This part closes the top of an outer-rotor motor on a spraying drone and carries the propeller. Depths are taken from its upper face, on which the propeller stands. Four M3 screws at the corners of a 22 mm square reach 7.5 mm down. A steel shaft with a 14.04 mm press seat passes through, and its 18 mm head bears on the upper face. The magnet ring, 88 mm outside and 85 mm inside, is bonded on with its top edge 7 mm down; the magnets inside it, and the fixed stator core within them, start 10 mm down. Below, the fixed bearing tower, 50 mm across, ends 10 mm down, and windings between radii of 31 and 39 mm rise to 7.5 mm. The propeller lifts with up to 139 N, takes 5.2 N m and turns at 3,840 rpm. Spray and dust get in. The yearly need is 1,200.

Everything here must run true to one axis, so I turn the piece from 6061 bar. A casting would need the same faces machined afterwards.

A hub 40 mm across and 9.5 mm deep holds the shaft. It stops 0.5 mm above the fixed tower and gives the four M3 screws their full 7.5 mm of thread. Motor torque passes from the magnets through the disc to these screws, so the press fit does not have to carry it. Lift pushes the bell against the shaft's head.

Outside the hub the disc is 2.7 mm thick, which leaves 4.8 mm above the windings. A spigot of 84.96 mm, 2.5 mm long, centres the magnet ring while its adhesive sets.

Twelve radial holes of 3 mm open just under the disc. As the bell spins, air and any water leave through them.

The model, in CadQuery:

```python
"""Bell. The shaft's axis is z, which points up; the upper face, from which the depths are taken, is at z = 46."""

import cadquery as cq

LEAD_IN = 0.5
BELL_D, BELL_TOP, BELL_RIM, BELL_DISC = 88, 46, 39, 2.7
YOKE_BORE = 85
SHAFT_SEAT_D = 14
BELL_HUB_D, BELL_HUB_FROM, BELL_SPIGOT = 40, 36.5, 2.5
VENTS, VENT_D, VENT_Z = 12, 3, 41.4
PROP_SCREW = 11  # four M3 on a 31 circle

BELL_SPIGOT_D, BELL_ROOM_D, BELL_CEILING = YOKE_BORE - 0.04, 81, BELL_TOP - BELL_DISC
BELL_OUTSIDE = [(BELL_SPIGOT_D / 2 - LEAD_IN, BELL_RIM - BELL_SPIGOT), (BELL_SPIGOT_D / 2, BELL_RIM - BELL_SPIGOT + LEAD_IN), (BELL_SPIGOT_D / 2, BELL_RIM),
                (BELL_D / 2, BELL_RIM), (BELL_D / 2, BELL_TOP - 1), (BELL_D / 2 - 1, BELL_TOP)]
BELL_BORE = [(SHAFT_SEAT_D / 2 + LEAD_IN, BELL_TOP), (SHAFT_SEAT_D / 2, BELL_TOP - LEAD_IN), (SHAFT_SEAT_D / 2, BELL_HUB_FROM)]
BELL_ROOM = [(BELL_HUB_D / 2, BELL_HUB_FROM), (BELL_HUB_D / 2, BELL_CEILING), (BELL_ROOM_D / 2, BELL_CEILING), (BELL_ROOM_D / 2, BELL_RIM - BELL_SPIGOT)]

bell = (
    cq.Workplane("XZ")
    .polyline(BELL_OUTSIDE + BELL_BORE + BELL_ROOM)
    .close()
    .revolve(360, (0, 0), (0, 1))
    .faces(">Z")
    .workplane(origin=(0, 0, BELL_TOP))
    .rarray(2 * PROP_SCREW, 2 * PROP_SCREW, 2, 2)
    .hole(3)
)

vent = cq.Workplane("YZ", origin=(BELL_D / 2 - 4, 0, VENT_Z)).circle(VENT_D / 2).extrude(5)
for k in range(VENTS):
    bell = bell.cut(vent.rotate((0, 0, 0), (0, 0, 1), 360 / VENTS * k))

result = bell
```
